The front of our fume hood is a hinged clear sash. Above it we need a fixed clear strip that closes the front and carries the sash; 2,000 a year. Measure up from the hinge pins' line and sideways from the hood's centre.

Behind the strip are the upright front edges of the side walls, 764 mm apart inside and 780 mm outside, and a steel ceiling flange in the same plane that starts 64.5 mm up, or 74.5 mm within ±280. The flange has M6 nuts 84 mm up, at 0 and ±320 mm. The roof is 139 mm up.

Two hinge leaves sit on the strip's front face at ±289 mm, with M4 threads 12 and 33 mm up that are reached from inside the hood. The pins run 17.5 mm in front of the flange and 9.5 mm in front of the hinge leaves' seats. The sash weighs about 4 kg, 20 N a hinge. Room temperature is 15 to 40 °C.

Clear acrylic sheet, routed, keeps the view open above the sash. Its thickness follows from the pins: 17.5 mm from the flange less 9.5 mm for the hinge leaves is 8 mm.

The strip is 780 mm wide, so its ends lie on the front edges of both side walls and close the corners. It starts 0.5 mm above the pin line and ends at 105 mm, which laps the ceiling flange by at least 30 mm and leaves 21 mm from the upper holes' centres to the edge.

Acrylic and steel grow differently. Between the outer nuts the difference is 58e-6 × 640 × 20 = 0.7 mm from 20 to 40 °C. The three upper holes are therefore 8 mm round M6, with 1 mm a side; tight holes would load the acrylic at their edges. The four hinge holes are 4.5 mm, because each pair spans only 21 mm and hardly moves against its hinge leaf.

The model, in OpenSCAD:

```openscad
// Fixed strip.

$fn = 96;

M4_HOLE = 4.5;
M6_HOLE = 8;
WIDTH = 780;
LEAF = 8;
KNOB_Z = 776;
STRIP_KNOBS = [-320, 0, 320];
HINGE_Z = 692;
HINGE_X = 289;
STRIP_H = 105;
FOLD_GAP = 0.5;
HINGE_SCREWS = [12, 33];
CORNER_R = 2;

// A sash pane between two heights, with its hinges' screw holes.
module pane(y0, y1, hinge_rows, holes) {
    difference() {
        translate([-WIDTH / 2, y0])
            offset(r = CORNER_R) offset(delta = -CORNER_R)
                square([WIDTH, y1 - y0]);
        for (x = [-HINGE_X, HINGE_X], y = hinge_rows)
            translate([x, y]) circle(d = M4_HOLE);
        for (h = holes)
            translate([h[0], h[1]]) circle(d = h[2]);
    }
}

linear_extrude(LEAF)
    pane(FOLD_GAP, STRIP_H, HINGE_SCREWS,
         [for (x = STRIP_KNOBS) [x, KNOB_Z - HINGE_Z, M6_HOLE]]);
```
